- Finishes the outer end of a bow plane on an underwater vehicle, so that water flows round it smoothly and ropes slide off.
- The plane ends in a flat, symmetrical foil section, made of ASA. Datum: the section's leading edge, on the chord line.
- The section is 260 mm long. Each side starts and ends 3 mm off the chord line. Between these points its height above 3 mm follows a cubic Bezier curve with control points (0, 0), (26, 26), (143, 18.2) and (260, 0) mm.
- The tip must meet that outline without a step.
- Flow at 3 knots with the plane turned up to 20 degrees: a few newtons. It also takes knocks against the ship's side.
- Sea water to 600 m, and sun on deck.
- Six a year.

The outline at the joint is given; what remains is how to close it. Turning the half section through 180 degrees about the chord line gives a rounded end that meets both faces of the plane flush. It stands out 19.7 mm at its thickest, about a third of the way back, and shrinks to 3 mm at both edges. A rope slides off the round face.

The outside curves both ways. Milling would need a fixture for the round side, and six a year do not pay for a mould. Powder sintering in PA12 makes it directly, and PA12 is tough enough for knocks.

The piece is solid, so no cavity can be crushed at depth or hold water. Its back is one flat face, 260 mm long, which is bonded to the plane's end. Paint shields the nylon from sunlight.

The part in CadQuery (millimetres):

```python
"""Plane tip, drawn as it sits on the port plane: X forward, Y to port, Z up.
The origin is on the axis about which the plane turns; the datum, the section's leading edge, lies at x = -66."""

import cadquery as cq

FOIL = ((0, 0), (0.1, 0.1), (0.55, 0.07), (1, 0))
FOIL_LAND = 3  # half the thickness of the edges: the plane's are left blunt for the mill, and the tip matches them
PLANE_TIP = (-66, 260)


def foil_section(lead, chord):
    """The upper half of a foil, with its leading edge at x = lead."""
    return (
        cq.Workplane("XZ")
        .moveTo(lead, 0)
        .lineTo(lead, FOIL_LAND)
        .bezier([(lead - u * chord, FOIL_LAND + v * chord) for u, v in FOIL])
        .lineTo(lead - chord, 0)
        .close()
    )


tip = foil_section(*PLANE_TIP).revolve(180, (0, 0, 0), (-1, 0, 0))

result = tip
```
